- Closes a slide-in mains power supply: top, right side and air-inlet end. 200,000 a year, handled with bare hands.
- Datum: case's lower front left corner; x right, y back, z up. Outer limits x 68, y 187, z 39.5.
- Tray below: 0.8 mm floor with tabs out to x 68 at y 21–35, 93–107, 153–167. Left wall (x 0–0.8) up to z 38.7, with countersunk M3 holes at y 45 and 142, z 33.9, and slots at y 185, z 15.3 and 31.3.
- Tapped M3 flange behind the right side at y 4.4, z 33.9.
- Keep free: fan, x 0–42, y 0–31; bay key, x 0–3, y beyond 156, z above 34.5.
- Circuit board tab reaches x 67.7 at y 177.5–183.5, z 4–5.6. The board's plug end runs out at the rear, x 8–63.5, z 4–5.6, to y 195.3; the rear panel ends above it.
- Catch spring: two 3.6 mm rivets at y 54.3 and 64.5, z 30; its hook passes the right side at y 6.6–14.2, z 37.4–38.2.
- Rear air opening: 1000 mm² or more.

Three sides in one folded piece save joints, and at this volume a progressive die pays. I take 0.8 mm galvanised steel with 0.8 mm inside radii and reliefs where flanges meet.

The right wall stands on the floor's tabs in shallow notches, and a slit takes the board's tab, which holds the wall down at the rear. One countersunk screw at the front then does for that side. On the left, two lugs 12 mm wide hang inside the tray's wall. Bare sheet would give an M3 screw 1.6 turns, so each lug has an extruded collar 1 mm high, which makes 3.6.

The rear panel has 53 square holes of 4.7 mm, about 1160 mm², and five more vents over its top bend. Its tabs lie in slots of both side walls, so it needs no screws. The top is cut away for the fan and the key. A slot through the upper right bend lets the hook out. Edges that a hand can meet are drawn with a 0.2 mm break, for which the die still needs a coining station.

CAD program (CadQuery, mm):

```python
"""Cover. Top, which lies on the left wall; right wall, which stands on the floor's tabs; two lugs on the left; rear grille."""

import math

import cadquery as cq

W, H, L = 68, 39.5, 187
T, R = 0.8, 0.8  # sheet and inside bend radius
B = R + T  # a bend's outside radius
RELIEF, ROOT = 1, 0.4  # a bend relief's width, and how far it runs past the bend
PLAY = 0.1
COIN = 0.2  # breaks the cut edges that a hand meets
BAY_X, BAY_Y = 42.2, 31.5  # floor and top are cut away round the fan
KEY_X, KEY_Y, KEY_Z = 3, 156, 34.5  # notch that keys the unit to its bay
FLOOR_TABS = [(21, 35), (93, 107), (153, 167)]  # lie in notches of the right wall
SCREW_Z, CSK_D, CSK_HOLE, COLLAR_H = 33.9, 5.4, 4.3, 1
FRONT_SCREW_Y = 4.4
LEFT_SCREWS_Y, LUG_W, LUG_Z = (45, 142), 12, 30  # in two lugs of the cover
GRILLE_Y, GRILLE_Z = 185, 7
GRILLE_TABS_Z, GRILLE_TAB = (15.3, 31.3), 3.2
VENT, VENT_PITCH, VENTS = 4.7, 5.7, (11, 11, 11, 11, 9)  # so many a row
TOP_VENT, TOP_VENT_PITCH = 8, 12
WINDOW_Z = 36.8
HOOK_Y = (6.6, 14.2)
RIVETS_Y, RIVET_Z, RIVET_D, RIVET_CSK = (54.3, 64.5), 30, 3.6, 4.5
BOARD_Z = 4
BOARD_T = 1.6
BOARD_TOP = BOARD_Z + BOARD_T
KEEPER_Y = (177.5, 183.5)  # the board's tab in the right wall's slit


def outline(plane, *corners):
    """A polygon with square corners, drawn on a workplane; a corner's third number is its radius."""
    rounds = []
    for before, (x, y, *radius), after in zip(corners[-1:] + corners[:-1], corners, corners[1:] + corners[:1]):
        r = radius[0] if radius else 0
        corner = cq.Vector(x, y)
        u = (cq.Vector(*before[:2]) - corner).normalized() * r
        v = (cq.Vector(*after[:2]) - corner).normalized() * r
        points = (corner + u, corner + (u + v) * (1 - math.sqrt(0.5)), corner + v)
        rounds.append((r, [(p.x, p.y) for p in points]))
    path = plane.moveTo(*rounds[-1][1][2])
    for r, (start, mid, end) in rounds:
        path = path.lineTo(*start)
        if r:
            path = path.threePointArc(mid, end)
    return path.close()


def window(plane, x0, y0, x1, y1, radius=0.4):
    return outline(plane, (x0, y0, radius), (x1, y0, radius), (x1, y1, radius), (x0, y1, radius))


def side(x):
    """The workplane at x that looks right; it is drawn on in (y, z)."""
    return cq.Workplane("YZ", origin=(x, 0, 0))


def rear_plane():
    """The grille's inside, drawn on in (x, z)."""
    return cq.Workplane("XZ", origin=(0, GRILLE_Y, 0))


def bend(start, u, v, length):
    """A quarter bend of the sheet from direction u to v; its axis runs from start along u x v."""
    s = math.sqrt(0.5)
    return (
        cq.Workplane(cq.Plane(start, u, cq.Vector(u).cross(cq.Vector(v))))
        .moveTo(R, 0)
        .lineTo(B, 0)
        .threePointArc((B * s, B * s), (0, B))
        .lineTo(0, R)
        .threePointArc((R * s, R * s), (R, 0))
        .close()
        .extrude(length)
    )


def cut_edges(part):
    """Where the sheet's outside, followed round all its bends, meets a punched edge; round holes are left out."""
    bends = part.faces("%CYLINDER").filter(
        lambda f: any(e.geomType() == "CIRCLE" and abs(e.radius() - B) < 1e-3 for e in f.Edges())
    )
    folds = bends.edges("%LINE").vals()
    skin = (
        part.faces(">Z or >X")
        .add(part.faces("|Y").filter(lambda f: abs(f.Center().y - GRILLE_Y - T) < 1e-3))
        .add(part.faces("|X").filter(lambda f: abs(f.Center().x - T) < 1e-3))
        .add(bends)
    )
    return [e for e in skin.edges().vals() if not e.IsClosed() and not any(e.isSame(f) for f in folds)]


coined = True

rear, fold, knee, middle = GRILLE_Y - R, W - B - 2.4, H - B, (KEY_X + W - B - 2.4) / 2

# top
cover = outline(
    cq.Workplane("XY", origin=(0, 0, H - T)),
    (W - B, 0), (W - B, L), (fold + RELIEF, L, 0.5), (fold + RELIEF, rear - ROOT - 0.4, 0.4),
    (fold, rear - ROOT - 0.4, 0.4), (fold, rear), (KEY_X, rear), (KEY_X, KEY_Y, 0.4),
    (0, KEY_Y, 0.5), (0, BAY_Y, 0.5), (BAY_X, BAY_Y, 2), (BAY_X, 0, 0.4),
).extrude(T)
for y in LEFT_SCREWS_Y:
    relief = window(
        cq.Workplane("XY", origin=(0, 0, H - T)),
        -1, y - LUG_W / 2 - RELIEF, T + B + ROOT, y + LUG_W / 2 + RELIEF,
    ).extrude(T)
    root = cq.Workplane("XY", origin=(T + B, y, H - T)).box(1, LUG_W, T, centered=(False, True, False))
    cover = cover.cut(relief).union(root)

# right wall
wall = outline(side(W - T), (0, knee), (0, 0, 0.5), (L, 0, 1.5), (L, knee)).extrude(T)
for y0, y1 in FLOOR_TABS:
    wall = wall.cut(window(side(W - T), y0 - 0.3, -1, y1 + 0.3, T + PLAY / 2).extrude(T))
for z in GRILLE_TABS_Z:  # slots for the grille's tabs
    wall = wall.cut(
        window(
            side(W - T),
            GRILLE_Y - PLAY, z - GRILLE_TAB / 2 - 0.3, GRILLE_Y + T + PLAY, z + GRILLE_TAB / 2 + 0.3,
        ).extrude(T)
    )
wall = wall.cut(
    window(side(W - T), KEEPER_Y[0] - 0.5, BOARD_Z - PLAY, KEEPER_Y[1] + 0.5, BOARD_TOP + 2 * PLAY).extrude(T)
)
cover = cover.union(bend((W - B, 0, knee), (0, 0, 1), (1, 0, 0), L)).union(wall)

hook_slot = outline(  # the hook's slot
    side(W - B - ROOT),
    (HOOK_Y[0] - 0.7, WINDOW_Z, 0.4), (HOOK_Y[1] + 0.5, WINDOW_Z, 0.4), (HOOK_Y[1] + 0.5, H), (HOOK_Y[0] - 0.7, H),
).extrude(B + ROOT)
cover = cover.cut(hook_slot)

# lugs
for y0, y1 in [(y - LUG_W / 2, y + LUG_W / 2) for y in LEFT_SCREWS_Y]:
    lug = outline(side(T), (y0, knee), (y0, LUG_Z, 2), (y1, LUG_Z, 2), (y1, knee)).extrude(T)
    cover = cover.union(bend((T + B, y0, knee), (-1, 0, 0), (0, 0, 1), LUG_W)).union(lug)

# rear grille
grille = outline(
    rear_plane(),
    (KEY_X, knee), (KEY_X, KEY_Z, 0.5), (T + PLAY, KEY_Z, 0.5), (T + PLAY, GRILLE_Z, 1),
    (W - T - PLAY, GRILLE_Z, 1), (W - T - PLAY, KEY_Z + 1, 0.5), (fold, KEY_Z + 1, 0.5), (fold, knee),
).extrude(-T)
for z in GRILLE_TABS_Z:
    grille = grille.union(window(rear_plane(), 0.3, z - GRILLE_TAB / 2, W - 0.3, z + GRILLE_TAB / 2).extrude(-T))
for row, count in enumerate(VENTS):
    vents = (
        rear_plane()
        .center(W / 2, GRILLE_Z + 1.2 + VENT / 2 + row * VENT_PITCH)
        .rarray(VENT_PITCH, 1, count, 1)
        .rect(VENT, VENT)
        .extrude(-T)
        .edges("|Y")
        .fillet(0.5)
    )
    grille = grille.cut(vents)
cover = cover.union(bend((KEY_X, rear, knee), (0, 1, 0), (0, 0, 1), fold - KEY_X)).union(grille)

top_vents = (  # vents over the rear edge
    cq.Workplane("XY", origin=(middle, rear - ROOT, knee - ROOT))
    .rarray(TOP_VENT_PITCH, 1, 5, 1)
    .box(TOP_VENT, B + ROOT, B + ROOT, centered=(True, False, False))
)
cover = cover.cut(top_vents)

# collars, extruded and tapped M3
left_screws = [(y, SCREW_Z) for y in LEFT_SCREWS_Y]
cover = cover.union(side(2 * T).pushPoints(left_screws).circle((3 + T) / 2).extrude(COLLAR_H))
cover = cover.cut(side(2 * T).pushPoints(left_screws).circle(1.5).extrude(COLLAR_H, both=True))

# countersinks
cover = (
    cover.copyWorkplane(side(W))
    .pushPoints([(FRONT_SCREW_Y, SCREW_Z)])
    .cskHole(CSK_HOLE, CSK_D, 90, depth=T)
)
cover = (
    cover.copyWorkplane(side(W))
    .pushPoints([(y, RIVET_Z) for y in RIVETS_Y])
    .cskHole(RIVET_D + PLAY, RIVET_CSK, 90, depth=T)
)

if coined:
    tabs = cq.Solid.makeBox(2 * B, 2 * T, KEY_Z, cq.Vector(W - B, GRILLE_Y - T / 2, T))  # where the grille meets the right wall
    cover = cover.newObject([e for e in cut_edges(cover) if not tabs.isInside(e.positionAt(0.5))]).chamfer(COIN)

result = cover
```
